Where the dirty air of a robot vacuum passes from the throat into the bin's well, the joint needs a seal against about 300 Pa. 100,000 a year.

Datum: the top face of the throat's plate. The underside of the well's floor comes to rest 2.1 mm above it, pulled down by one small screw beside the joint. That floor is only 1.4 mm thick, so the seal may push with 6 N at most.

All outlines follow one figure in plan: a straight edge 52.6 mm long, with a front edge bowed 2.8 mm. The air riser stands 3.9 mm outside the figure and passes through the joint. The well's opening lies 4.3 mm outside it. Flat plate is available out to 8.2 mm. The seal is fitted to the plate by hand, before the well comes down out of sight, and must not shift.

With 6 N to spend on a long joint, only a very soft seal will do. The ring fills the land from 4.0 to 8.2 mm outside the figure, and the well's floor presses on it from 4.3 mm outward, on about 565 mm². At 4 N, an estimate for soft polyurethane foam at this squeeze, the pressure is 4 / 565 = 0.0071 N/mm², far above the 300 Pa to be sealed.

The foam is 3 mm thick and is squeezed to 2.1 mm, by 30%. That leaves it some spring to follow a floor that isn't quite flat. The hole clears the riser by 0.1 mm, so the riser places the ring by itself. The ring overlaps the well's floor by 3.9 mm.

It is die-cut from self-adhesive sheet, which needs only a cheap cutting tool, and the adhesive keeps it in place while the well comes down.

The part in FreeCAD (millimetres):

```python
"""Throat gasket. Soft polyurethane foam, 4 N at its squeeze, between the throat and the floor of the bin's well."""

import FreeCAD as App
import Part
from FreeCAD import Vector

THIN = 1.5  # inner housings
SLOT_Y, SLOT_CHORD, SLOT_RISE = 2.5, 52.6, 2.8
SLOT_R = 2.4
THROAT_GASKET_T = 3
THROAT_GASKET_R = 8.2
RISER_R = SLOT_R + THIN


def slot_outline(r):
    """The suction slot: straight behind, bowed in front, with round ends."""
    half = SLOT_CHORD / 2
    bow_r = (half**2 + SLOT_RISE**2) / (2 * SLOT_RISE)
    bow_y = SLOT_Y + SLOT_RISE - bow_r  # centre of the bow

    # where the round ends run into the bow
    x = half + r * half / bow_r
    y = SLOT_Y + r * (SLOT_Y - bow_y) / bow_r

    back_left = Vector(-half, SLOT_Y - r, 0)
    back_right = Vector(half, SLOT_Y - r, 0)
    front_right = Vector(x, y, 0)
    front_left = Vector(-x, y, 0)
    edges = [
        Part.LineSegment(back_left, back_right).toShape(),
        Part.Arc(back_right, Vector(half + r, SLOT_Y, 0), front_right).toShape(),
        Part.Arc(front_right, Vector(0, SLOT_Y + SLOT_RISE + r, 0), front_left).toShape(),
        Part.Arc(front_left, Vector(-half - r, SLOT_Y, 0), back_left).toShape(),
    ]
    return Part.Face(Part.Wire(edges))


gasket = slot_outline(THROAT_GASKET_R).extrude(Vector(0, 0, THROAT_GASKET_T))
gasket = gasket.cut(slot_outline(RISER_R + 0.1).extrude(Vector(0, 0, THROAT_GASKET_T)))

result = gasket
Part.show(result)
```
